We need the top cover for the electronics on the machine's back. Datum: the frame's flat rear face, its centreline, and the seam with the cover below.

- At the seam the lower cover is 212 wide and 44 deep, with 20 mm corners. Match it. The frame ends 162 above the seam.
- The frame has M3 clearance holes, reached from its front, 88 either side at 38 and 124 up.
- Boards and leads reach 31 behind the frame near the seam, and 17 at the tablet holder's screws.
- A tablet holder bolts on with two M4 screws, 40 either side and 132 up, against a plane 40 behind the frame. The tablet weighs 320 g and gets pulled out sideways.
- Two 5 mm green lamps on each side must be seen from beside the wearer.

It is bumped and wiped daily. 100 a year, in a visible place.

This is a large shell with bosses inside and raised pads outside. At 100 a year I print it in PA12 and paint it, which needs no mould and no draft.

The wall is 2 mm, and 1.8 at the top. From the seam's section the shell tapers to 34 mm deep at the top, still 32 inside, and so clears the leads. The top is closed against dust and spills. A gap of 0.2 mm on this side of the seam allows for printing tolerance.

Four bosses, 9 mm deep and grown into the side walls, take M3 inserts. The screws come from the frame's side, so none shows. Two round pads stand out to the holder's plane, since the skin has sloped away from it there. The plastic behind them is 10 mm thick, for M4 inserts that take the pull on the tablet. It comes to 30 from the frame, 13 clear of the board there.

Each pair of lamps sits on a flat pad, raised from the sloping side, in oblong windows 0.8 mm deep.

The part in build123d (millimetres):

```python
"""Upper back cover. The frame's rear face is y = 482, the seam z = 868 and the centreline x = 0; Y points backward and Z up.
The switch and the vents belong to the covers below, and are cut away here."""

import math
from functools import cache
from build123d import *

COVER_T = 2
FRAME_Y = (468, 482)
SKIN = [(652, 100, 556, 22), (705, 104, 550, 24), (790, 106, 534, 22), (868, 106, 526, 20), (950, 104, 522, 18), (1030, 98, 516, 16)]
SKIN_SEAMS, SKIN_SCREWS, LAMPS, LAMP_Y = (652, 705, 868, 1030), (680, 722, 852, 906, 992), (887, 922), 492
SKIN_SCREW_X, VENT_Z, VENT_Y = 88, (712, 832), 498
CUT = Mode.SUBTRACT
HIGH = (Align.CENTER, Align.CENTER, Align.MAX)


def facing(point, way):
    """A place on a face, with its Z pointing out of the face."""
    return Plane(origin=point, z_dir=way).location


def on_end(points, x, way):
    return [facing((x, y, z), (way, 0, 0)) for y, z in points]


def on_side(points, y, way):
    return [facing((x, y, z), (0, way, 0)) for x, z in points]


def drilled(places, d, depth):
    with Locations(*places):
        Cylinder(d / 2, depth, align=HIGH, mode=CUT)


def block(x, y, z, r=0, axis=Axis.Z, mode=Mode.ADD):
    """A block between two values on each axis, with the edges along one axis rounded."""
    solid = Solid.make_box(*(abs(b - a) for a, b in (x, y, z)), Plane((min(x), min(y), min(z))))
    add(solid.fillet(r, solid.edges().filter_by(axis)) if r else solid, mode=mode)


SKIN_POINTS = [(way * SKIN_SCREW_X, z) for z in SKIN_SCREWS for way in (-1, 1)]


@cache
def back_skin(wall):
    with BuildPart() as skin:
        for z, half, rear, r in SKIN:
            with BuildSketch(Plane.XY.offset(z)) as section:
                with Locations((0, FRAME_Y[1] - 10)):
                    Rectangle(2 * (half - wall), rear - wall - FRAME_Y[1] + 10, align=(Align.CENTER, Align.MIN))
                fillet(section.vertices().group_by(Axis.Y)[-1], r - wall)
        loft()
    return skin.part


SWITCH_AT, SWITCH_FACE, SWITCH_WALL, HOLDER_SCREWS = (0, 680), 556, 7, [(-40, 1000), (40, 1000)]
LAMP_FACE, VENT_FACE, HOLDER_FACE = 107, 103, 522
k = 2

low, high = SKIN_SEAMS[k] + 0.2, SKIN_SEAMS[k + 1] - 0.2
points = [p for p in SKIN_POINTS if low < p[1] < high]
with BuildPart() as room:
    add(back_skin(COVER_T))
    block((-120, 120), (0, 600), (SKIN_SEAMS[-1] - COVER_T, 1100), mode=CUT)
    for x, z in points:
        block((x - math.copysign(5, x), math.copysign(120, x)), (FRAME_Y[1], FRAME_Y[1] + 9), (z - 5, z + 5), mode=CUT)
    for way in (-1, 1):
        block((way * (VENT_FACE - 3), way * 120), (VENT_Y - 14, VENT_Y + 14), (VENT_Z[0] - 3, VENT_Z[1] + 3), mode=CUT)
    with Locations(*on_side([SWITCH_AT], SWITCH_FACE, 1)):
        Cylinder(14, SWITCH_WALL, align=HIGH, mode=CUT)
    for x, z in HOLDER_SCREWS:
        block((x - 6, x + 6), (HOLDER_FACE - 10, 600), (z - 6, z + 6), mode=CUT)
with BuildPart() as cover:
    add(back_skin(0))
    with Locations(*on_side(HOLDER_SCREWS, HOLDER_FACE, 1)):
        Cylinder(6, 8, align=HIGH)
    with Locations(*on_side([SWITCH_AT], SWITCH_FACE, 1)):
        Cylinder(14, 5, align=HIGH)
    for way in (-1, 1):
        block((way * (LAMP_FACE - 3), way * LAMP_FACE), (LAMP_Y - 6, LAMP_Y + 6), (LAMPS[0] - 14, LAMPS[1] + 26), 5.5, Axis.X)
    add(room.part, mode=CUT)
    block((-120, 120), (FRAME_Y[1], 600), (low, high), mode=Mode.INTERSECT)
    drilled(on_side(points, FRAME_Y[1], -1), 4, 7)
    drilled(on_side(HOLDER_SCREWS, HOLDER_FACE, 1), 5, 8)
    drilled(on_side([SWITCH_AT], SWITCH_FACE, 1), 16.2, 12)
    for way in (-1, 1):
        drilled(on_end([(LAMP_Y, z) for z in LAMPS], way * LAMP_FACE, way), 5.1, 8)
        for z in LAMPS:  # each lamp lies in an oblong window
            block((way * (LAMP_FACE - 0.8), way * 120), (LAMP_Y - 3.8, LAMP_Y + 3.8), (z - 9, z + 9), 3.5, Axis.X, CUT)
        block((way * VENT_FACE, way * 120), (VENT_Y - 12, VENT_Y + 12), VENT_Z, 4, Axis.X, CUT)
        block((way * 90, way * 120), (VENT_Y - 7, VENT_Y + 7), (VENT_Z[0] + 22, VENT_Z[1] - 8), 3, Axis.X, CUT)

result = cover.part
```
